Three of these gears share the load in the output stage of a small screwdriver's planetary gearbox, so 3,000 are needed a year.

Each meshes with an 18-tooth sun and a 54-tooth ring, module 0.4, 20° pressure angle. The distance from the sun's axis to the gear's own axis is 7.2 mm. It turns on a fixed 1.99 mm pin through a bought PTFE-lined bush, 3.5 mm outside and 5 mm long, which is pressed into it.

From the carrier's face as datum, a thin loose washer limits the gear at 6.5 mm. The sun's teeth start at 0.7 mm and run past that washer; the ring's teeth cover the whole length.

At the peak of 1.47 N m the pin carries 68 N, about half from each mesh. The gear turns at up to 3,000 rpm on its pin, both ways, in grease.

The two mates and the 7.2 mm distance settle the tooth count: 14.4 mm / 0.4 − 18 = 18 teeth. At 20° that is also just enough to avoid undercut.

The face is 6 mm wide, which leaves 0.5 mm of end room in all. The sun covers about 5.4 mm of it. Each mesh carries about 34 N, so with a form factor of 0.31 the root stress is 34 / (5.4 x 0.4 x 0.31) = 51 MPa. Strength is easy; wear at 3,000 rpm matters more, so the gear is hobbed from 16MnCr5 and case-hardened.

The teeth are 0.05 mm thinner than nominal, for backlash. The 3.5 mm bore leaves 1.35 mm of metal under the 6.2 mm root circle, enough to press the bush in. Both ends of the bore have 0.3 mm chamfers to guide the bush, and the tooth tips are chamfered by 0.2 mm.

The part in CadQuery (millimetres):

```python
"""Wide planet. z = 0 is its end toward the carrier, nominally 0.1 mm off the carrier's face."""

import math
import cadquery as cq

LEAD = 0.3  # lead-in chamfers
MODULE, PRESSURE_ANGLE, BACKLASH = 0.4, 20, 0.05
TEETH = 18
GEAR_D = MODULE * (TEETH + 2)
PLANET_BORE = 3.5
WIDE_FACE = 6


def polar(radius, angle):
    return radius * math.cos(math.radians(angle)), radius * math.sin(math.radians(angle))


def rod(d, length, lead=LEAD):
    """Profile of a plain round with both ends chamfered."""
    return [(d - 2 * lead, 0), (d, lead), (d, length - lead), (d - 2 * lead, length)]


def bore(d, length, lead=LEAD):
    """Profile of a through hole with both mouths chamfered."""
    return rod(d, length, -lead)[:1] + [(d, lead), (d, length - lead), (d + 2 * lead, length)]


def half_section(outside, inside):
    """Half section of a round piece about z, from its outside and inside profiles."""
    return cq.Workplane("XZ").polyline([(d / 2, z) for d, z in outside + inside[::-1]]).close()


def involute_teeth(teeth, inner_d, outer_d, thicker):
    """Corners of an involute outline: for each tooth a rising and a falling flank of three points, or four with a foot inside the base circle."""
    pitch_r = MODULE * teeth / 2
    base_r = pitch_r * math.cos(math.radians(PRESSURE_ANGLE))
    involute = lambda r: math.tan(a := math.acos(min(base_r / r, 1))) - a
    half = lambda r: math.degrees((math.pi * MODULE / 2 + thicker) / (2 * pitch_r) + involute(pitch_r) - involute(r))
    radii = (max(inner_d / 2, base_r), pitch_r, outer_d / 2)
    for k in range(teeth):
        at = 360 * k / teeth
        foot = [(inner_d / 2, half(base_r))] if inner_d / 2 < base_r else []
        flank = foot + [(r, half(r)) for r in radii]
        yield [polar(r, at - a) for r, a in flank], [polar(r, at + a) for r, a in flank[::-1]]


def gear_outline(teeth, inner_d, outer_d, thicker):
    flanks = list(involute_teeth(teeth, inner_d, outer_d, thicker))
    outline = cq.Workplane("XY").moveTo(*flanks[0][0][0])
    for k, (up, down) in enumerate(flanks):
        following = flanks[(k + 1) % teeth][0]
        if len(up) > 3:
            outline = outline.lineTo(*up[1])
        outline = (
            outline.threePointArc(*up[-2:])
            .threePointArc(polar(outer_d / 2, 360 * k / teeth), down[0])
            .threePointArc(*down[1:3])
        )
        if len(down) > 3:
            outline = outline.lineTo(*down[-1])
        outline = outline.threePointArc(polar(inner_d / 2, 360 * (k + 0.5) / teeth), following[0])
    return outline.close()


SPUR = (TEETH, MODULE * (TEETH - 2.5), GEAR_D, -BACKLASH)


def gear_blank(face):
    return rod(GEAR_D, face, 0.2)


face = WIDE_FACE

blank = half_section(gear_blank(face), bore(PLANET_BORE, face)).revolve(360, (0, 0, 0), (0, 1, 0))

result = gear_outline(*SPUR).extrude(face).intersect(blank)
```
